An omnidirectional wheel is built from two 5 mm steel side plates with rollers between them, and we need the hub that joins these to a gearbox. The plates' inner faces are 84 mm apart, and each has a 91.4 mm bore to be centred. The gearbox has a turning drum 84.96 mm in diameter that reaches 79 mm out from its flange; the flange lies against the inner plate, with five M6 threads on a 106 mm circle. The rollers come within 65 mm of the axis. The wheel carries 1.1 kN, twice that on uneven floors, and 48 N m, with 145 N m possible in a fault. Wheels are changed with hand tools; 800 hubs a year.

Five long M6 screws can pull plate, hub, plate and gearbox flange together in one stack, so the hub is a spacer that also centres everything. I turn it from aluminium 6061-T6. The bore is 85 mm, a sliding fit on the drum. Spigots of 91 mm centre the plates; they are 4 mm high in 5 mm plates, so the screws clamp the plates and not the spigots.

Friction carries the torque. With an assumed 8 kN a screw and a coefficient of 0.15, it is 5 × 8000 × 0.15 × 0.053 = 318 N m, above the 145 N m fault case.

The end flanges are 120 mm across and 12 thick, which supports the plates round the screws and stays 5 mm clear of the rollers. Between them the ring is turned down to 98 mm, just inside the screws. That still leaves a 6.5 mm wall and takes off about 0.6 kg.

CAD program (CadQuery, mm):

```python
"""Wheel ring."""

import cadquery as cq

CLEAR = {3: 3.4, 4: 4.5, 5: 5.5, 6: 6.6, 8: 9, 12: 13}  # clearance holes
LEAD_IN = 0.5
SPOKES = 5
RING_D, RING_BORE, RING_W, RING_SPIGOT_D, RING_SPIGOT_H, RING_WAIST_D, RING_FLANGE_T = 120, 85, 84, 91, 4, 98, 12
WHEEL_SCREW_R = 53


def turned(profile):
    """A solid of revolution about z from corners (diameter, z)."""
    return (
        cq.Workplane("XZ")
        .polyline([(d / 2, z) for d, z in profile])
        .close()
        .revolve(360, (0, 0, 0), (0, 1, 0))
    )


def ring_profile():
    h, top = RING_W / 2, RING_W / 2 + RING_SPIGOT_H
    half = [(RING_WAIST_D, h - RING_FLANGE_T), (RING_D, h - RING_FLANGE_T),
            (RING_D, h - LEAD_IN), (RING_D - 2 * LEAD_IN, h), (RING_SPIGOT_D, h), (RING_SPIGOT_D, top - LEAD_IN), (RING_SPIGOT_D - 2 * LEAD_IN, top),
            (RING_BORE + 2 * LEAD_IN, top), (RING_BORE, top - LEAD_IN)]
    return half + [(d, -z) for d, z in half[::-1]]


screw_holes = (
    cq.Workplane("XY")
    .polarArray(WHEEL_SCREW_R, 0, 360, SPOKES)
    .circle(CLEAR[6] / 2)
    .extrude(RING_W, both=True)
)

result = turned(ring_profile()).cut(screw_holes)
```
